Two axes of a lab robot are pulled by 15 mm toothed belts. Design the link between belt and moving plate, one piece for both axes.

Datum: middle of the link on the plate's face, x along the travel, z from the plate toward the belt.
- Plate: two M5 screws at x ±12 enter the link by 13 to 14 mm.
- The belt's back lies at z 72.9. A bought toothed clamp, 40 x 28 mm, holds it there with M3 screws at x ±12, y ±10.7, entering by 7 mm.
- A guide block passes 18 mm from the middle, on one side.
- At each end of travel a 15 mm rubber cushion meets the link's end face, its axis at z 32 and 6 mm toward that guide block.

The belt pulls 150 N at most. A full-speed stop puts 880 N on the cushion. Keep it light, since it moves with the axis. 160 a year.

The stop sets the size here, not the belt: 880 N at 32 mm gives 28 N m at the plate, against 11 N m from the belt. A solid block takes both without a separate striker.

I mill it from 6061, 40 x 28 mm and 72.9 mm long, matching the clamp's outline. The end faces are wide enough for the whole cushion, although its axis lies 6 mm off the middle. 14 mm of half width leaves 4 mm to the guide block.

The two M5 threads are 16 mm deep. If the far screw held the stop's moment alone, 32 mm from the opposite edge, it would see 28,000/32 = 880 N, well below its preload.

A 24 mm cross bore takes out 34 g of about 220. It runs across the travel, so the struck faces stay closed; the 8 mm wall behind the cushion sees under 20 MPa. Four M3 threads, 9 mm deep, hold the clamp.

The part in FreeCAD (millimetres):

```python
"""Belt arm. Drawn the other way up from the brief: z = 0 is the face to the belt and its clamp, and z runs toward the plate."""

import FreeCAD as App
import Part
from FreeCAD import Vector

PITCH = {3: 0.5, 4: 0.7, 5: 0.8, 6: 1, 8: 1.25, 12: 1.75, 16: 2}  # ISO metric coarse threads
BLOCK_H = 28
UP = Vector(0, 0, 1)
DOWN = Vector(0, 0, -1)
FRONT = Vector(0, -1, 0)


def grid(xs, ys):
    return [(x, y) for y in ys for x in xs]


def pair(half, middle=0):
    return middle - half, middle + half


BEAM_H = 120
BELT_BACK = 15.12
ARM_SIZE = (40, 28)
ARM_SCREWS = 12
CLAMP_SCREWS = grid(pair(12), pair(10.7))
ARM_H = BEAM_H / 2 + BLOCK_H - BELT_BACK


def facing(way, points):
    return [(Vector(*p), way) for p in points]


def on_z(z, points, way=UP):
    return facing(way, [(x, y, z) for x, y in points])


def on_y(y, points, way=FRONT):
    return facing(way, [(x, y, z) for x, z in points])


def drilled(shape, spots, d, depth):
    return shape.cut([Part.makeCylinder(d / 2, depth, p, way * -1) for p, way in spots])


def blind_tapped(shape, spots, m, depth):
    """Thread to depth, and the core hole three pitches further."""
    shape = drilled(shape, spots, m - PITCH[m], depth + 3 * PITCH[m])
    return drilled(shape, spots, m, depth)


arm = Part.makeBox(*ARM_SIZE, ARM_H, Vector(-ARM_SIZE[0] / 2, -ARM_SIZE[1] / 2, 0))
arm = drilled(arm, on_y(-ARM_SIZE[1] / 2, [(0, 36)]), 24, ARM_SIZE[1])
arm = blind_tapped(arm, on_z(0, CLAMP_SCREWS, DOWN), 3, 9)
arm = blind_tapped(arm, on_z(ARM_H, grid(pair(ARM_SCREWS), (0,))), 5, 16)

result = arm
Part.show(result)
```
